We need the guard for a 56 g toy quadcopter. It keeps walls off four propellers, and the craft lands on it. A child must be able to pull it off by hand, at roughly 10 N a corner, and push it back on many times.

Datum: the floor under the craft, on its centre; y runs along the craft.

- Rotor axes stand at (±35, ±38.5) mm. Each propeller sweeps 54 mm across, between z 7.8 and 11; its hub reaches down to z 5.8.
- A motor pod stands on each axis. Its radius grows from 4.75 at z 12.8 to 4.95 at z 30, where a shoulder of radius 5.75 begins.
- Each pod has two opposite flats, 4.5 from the axis, with slots 1.8 wide that start at z 18.75 and run upward. They lie 13° off the x axis, clockwise from above at (35, 38.5) and mirrored from corner to corner.
- The whole must fit 165 × 160 mm.

It will meet walls and hard floors indoors. Quantity: 100,000 a year.

The guard has to flex in a crash and snap on repeatedly, so it is injection moulded in PP. One piece joins eight ribs, a rim and a forked keel, and measures 148 × 141 mm. The four collars are pieces of their own: rings moulded in ABS like the pods, and glued to them.

The guard has to open between ribs and collars. The collars are closed rings with a bore of about 10 mm; moulded onto the ribs, they would meet the propellers after 13 mm, which are 54 mm across and pressed on after the guard. Without them, the guard passes the propellers once the blades point at the craft's centre, clear of the ribs.

The rings are asked of the pods' designer, and the guard is drawn to suit them. Each reaches from z 24 up to its pod's shoulder, has an outer radius of 6.05 mm, and leaves 0.05 to 0.08 mm for ABS cement beside the flats. Two loops stand out from it, 136.3° apart and from z 24 to 28.45. The hole in each lies 6.1 to 7.8 mm from the axis and is 2.9 mm wide, within walls of 0.9 mm. Some 130 mm² of bond carry a corner's 10 N at under 0.1 MPa. The cement stays off the flats, whose slots open toward the motor. The rings are all alike. They go up snapped to the guard, which turns them the right way, and the craft lies on its back until the cement holds.

Each rib ends in a hook that passes under a loop on its ring and sends two prongs up through it, with barbs that catch 0.3 mm on either side. Treated as a flat strip, a prong 0.9 mm thick and 4.8 mm long strains by 1.5 × 0.3 × 0.9 / 4.8² = 1.8 %, which PP takes repeatedly. It is 1.5 mm wide, and at 1300 MPa presses with 1300 × 1.5 × 0.9³ × 0.3 / (4 × 4.8³) = 0.96 N. The barbs' lower faces are 52° ramps, so at a friction of 0.3 a rib lets go at 2 × 0.96 × (tan 52° + 0.3) / (1 − 0.3 × tan 52°) = 4.9 N, or about 10 N a corner. Friction of 0.2 to 0.4 moves a rib's pull between 3.8 and 6.6 N; the 10 N is still to be tested.

The hooks are the place to pull, between finger and thumb, and to press home from below, where 11 mm above the propeller leave room for a child's fingertip. A pull at the rim, 25 mm further out, bends the ribs first.

The ribs, 1.5 mm thick, arch over the propellers and pass the tips by about 5 mm. The rim is 1.6 × 1.1 mm and lifts by 1.4 mm at its side waists and 1.5 mm at its end waists, so the craft stands on the four lobes. Hollow webs blend the ribs into hook and rim.

The model, in CadQuery:

```python
"""Cage."""

import math
import cadquery as cq

ROTOR_X, ROTOR_Y = 35, 38.5
CORNERS = [(-1, -1), (1, -1), (1, 1), (-1, 1)]  # front left, front right, rear right, rear left
RIM_R, RIM_W, RIM_H, RIM_LIFT = 34.6, 1.6, 1.1, 1.4  # radius about each rotor; the waists are lifted
WAIST_X, WAIST_Y = 59.6, 66.2
RIB_TURN, RIB_R, RIB_Z, RIB_N, RIB_W, RIB_T = (22, 24.3), 33.7, 28.5, 2.4, (2.5, 2.1), 1.5  # inner face: a quarter ellipse with a fuller shoulder
RIB_BLEND = 1.3  # into hook and rim
KEEL_W, KEEL_H, KEEL_ARCH = 1.6, 1.6, 3.5
FORK = [(0, 39), (0.6, 45), (2.8, 52), (6.3, 59.5), (10.8, 67)]
LOOP_X, LOOP_Z, LOOP_HALF, LOOP_PLAY = (6.1, 7.8), (24, 28.45), 1.45, 0.1  # the hole in each loop on the rings, which are glued to the pods, and the prongs' play in it
HOOK_X, HOOK_FOOT, PRONG_T, PRONG_TOP = (8.8, 10.2), 1.3, 0.9, 29.9  # each rib's end passes under its loop and up through it
BARB_CATCH, BARB_RAMP = 0.3, 52  # the ramps let a rib off at a pull of about 5 N


def fade(x, start, end):
    """1 before start, 0 after end, and an S between."""
    t = min(max((x - start) / (end - start), 0), 1)
    return 1 - t * t * (3 - 2 * t)


def block(x0, x1, half, z0, z1):
    """A box from x0 to x1 and z0 to z1 that reaches half to either side of y = 0."""
    return cq.Workplane("XY", origin=(x0, 0, z0)).box(x1 - x0, 2 * half, z1 - z0, centered=(False, True, False))


def cage_level(x, y):
    """Height of the middle of the rim and the keel."""
    middle = fade(abs(x), 0, 30)
    return RIM_H / 2 + RIM_LIFT * (middle + fade(abs(y), 0, 34) * (1 - middle)) + KEEL_ARCH * fade(abs(x), 6, 32) * fade(abs(y), 34, 70)


def rod(plan, width, below, above):
    """A rod of rounded section through (x, y, heading) stations, on the cage's level."""
    wires = []
    for x, y, heading in plan:
        across = cq.Vector(-math.sin(heading), math.cos(heading), 0)
        ring = []
        for k in range(12):
            c, s = math.sin(k * math.pi / 6), -math.cos(k * math.pi / 6)
            side, rise = math.copysign(abs(c) ** 0.8, c), math.copysign(abs(s) ** 0.8, s)
            p = cq.Vector(x, y, 0) + across * (side * width / 2)
            ring.append(cq.Vector(p.x, p.y, cage_level(p.x, p.y) + rise * (above if s > 0 else below)))
        wires.append(cq.Wire.assembleEdges([cq.Edge.makeSpline(ring, periodic=True, parameters=list(range(13)))]))
    return cq.Solid.makeLoft(wires)


def stations(path, count):
    return [((p := path.positionAt(k / count)).x, p.y, math.atan2((t := path.tangentAt(k / count)).y, t.x)) for k in range(count + 1)]


def rim_path():
    """A quarter of the rim: from the side waist round the lobe to the waist at the end."""
    centre, touches = cq.Vector(ROTOR_X, ROTOR_Y, 0), []
    for out, beside, way in ((WAIST_X - ROTOR_X, ROTOR_Y, (1, -1)), (WAIST_Y - ROTOR_Y, ROTOR_X, (-1, 1))):
        radius = (out**2 + beside**2 - RIM_R**2) / (2 * (RIM_R - out))
        toward = cq.Vector(out + radius, -beside, 0) if way[0] > 0 else cq.Vector(-beside, out + radius, 0)
        touches.append(centre + toward.normalized() * RIM_R)
    return cq.Wire.assembleEdges([
        cq.Edge.makeTangentArc(cq.Vector(WAIST_X, 0, 0), cq.Vector(0, 1, 0), touches[0]),
        cq.Edge.makeThreePointArc(touches[0], centre + cq.Vector(1, 1, 0).normalized() * RIM_R, touches[1]),
        cq.Edge.makeTangentArc(cq.Vector(0, WAIST_Y, 0), cq.Vector(1, 0, 0), touches[1]),
    ])


def rib_curve(grow=0.0):
    """The ribs' inner face as (radius, z), from the rim to the hook."""
    points = []
    for k in range(15):
        a = math.radians(1 + 76.5 * (k / 14) ** 1.12)
        z = (RIB_Z + grow) * math.sin(a) ** (2 / RIB_N)
        points.append(((RIB_R + grow) * math.cos(a) ** (2 / RIB_N) - 0.045 * z * (1 - z / RIB_Z), z))
    return points


def rib_places():
    return [cq.Location(cq.Vector(sx * ROTOR_X, sy * ROTOR_Y, 0), cq.Vector(0, 0, 1), math.degrees(math.atan2(sy * math.sin(a), sx * math.cos(a))))
            for sx, sy in CORNERS for a in (math.radians(-RIB_TURN[0]), math.radians(90 + RIB_TURN[1]))]


def rib():
    path = cq.Edge.makeSpline([cq.Vector(r, 0, z) for r, z in rib_curve()])
    wires = []
    for k in range(15):
        t = k / 14
        p, out, half = path.positionAt(t), path.tangentAt(t).cross(cq.Vector(0, -1, 0)), (RIB_W[0] + (RIB_W[1] - RIB_W[0]) * t) / 2
        out = out if out.x + out.z > 0 else out * -1
        corners = [(half, 0), (half - 0.15, 0.7 * RIB_T), (half - 0.55, RIB_T)]
        wires.append(cq.Wire.makePolygon([p + cq.Vector(0, y, 0) + out * h for y, h in corners + [(-y, h) for y, h in corners[::-1]]], close=True))
    return cq.Solid.makeLoft(wires)


def rib_blends():
    """Hollow webs under a rib at its hook, and on both sides of its foot."""
    top, wall, half, foot = RIB_Z - 0.6, HOOK_X[1] - 0.2, RIB_W[0] / 2 - 0.35, RIM_H - 0.3
    webs = []
    for plane, x, corners, width in [("XZ", 0, [(wall, top, 1, -1)], RIB_W[1] - 0.4), ("YZ", RIM_R - 0.1, [(s * half, foot, s, 1) for s in (-1, 1)], RIM_W - 0.7)]:
        for u, v, du, dv in corners:
            web = (
                cq.Workplane(plane, origin=(x, 0, 0))
                .moveTo(u + 1.5 * du * RIB_BLEND, v)
                .threePointArc((u + 0.55 * du * RIB_BLEND, v + 0.55 * dv * RIB_BLEND), (u, v + 1.5 * dv * RIB_BLEND))
                .lineTo(u - 0.1 * du, v - 0.1 * dv)
                .close()
                .extrude(width / 2, both=True)
            )
            webs.append(web.solids().val())
    return webs


def hook():
    """A rib's end: down outside its loop, under it, and up through it as two springy prongs. Their barbs are ramped both ways."""
    (near, far), foot, low = LOOP_X, LOOP_Z[0] - 0.05, LOOP_Z[1] - 0.03
    face, catch = LOOP_HALF - LOOP_PLAY, LOOP_HALF + BARB_CATCH
    crest = low + (catch - face) / math.tan(math.radians(BARB_RAMP))
    prong = (
        cq.Workplane("YZ", origin=(near + LOOP_PLAY, 0, 0))
        .polyline([(face - PRONG_T, foot - 0.5), (face, foot - 0.5), (face, low), (catch, crest), (catch, crest + 0.1), (face - 0.2, PRONG_TOP), (face - PRONG_T, PRONG_TOP)])
        .close()
        .extrude(far - near - 2 * LOOP_PLAY)
    )
    tip = (
        block(near, HOOK_X[1], LOOP_HALF, foot - HOOK_FOOT, foot)
        .union(block(*HOOK_X, LOOP_HALF, foot - 0.5, RIB_Z + 1))
        .union(prong)
        .union(prong.mirror("XZ"))
        .edges("|Y").edges(">Z").chamfer(0.4)  # finds the loop
    )
    return tip.solids().val()


def half_turn(shape):
    return shape.rotate(cq.Vector(0, 0, 0), cq.Vector(0, 0, 1), 180)


quarter = stations(rim_path(), 30)
half = [(x, -y, math.pi - h) for x, y, h in quarter[:0:-1]] + quarter
rim = rod(half, RIM_W, RIM_H / 2, RIM_H / 2)
fork = stations(cq.Edge.makeSpline([cq.Vector(x, y, 0) for x, y in [(0, FORK[0][1] - 6), *FORK]]), 12)[3:]
arm = rod(fork, KEEL_W - 0.1, RIM_H / 2 - 0.12, KEEL_H - RIM_H / 2 + 0.05)
keel = rod([(0, y, math.pi / 2) for y in range(-45, 46, 6)], KEEL_W + 0.1, RIM_H / 2, KEEL_H - RIM_H / 2 + 0.15)
cage = cq.Workplane(obj=rim)
for parts in (
    [half_turn(rim), keel],
    [arm, half_turn(arm)],
    [arm.mirror("YZ"), arm.mirror("XZ")],
    [rib().moved(place) for place in rib_places()],
    [hook().moved(place) for place in rib_places()],
    [web.moved(place) for web in rib_blends() for place in rib_places()],
):
    cage = cage.union(cq.Workplane().newObject(parts))

result = cage
```
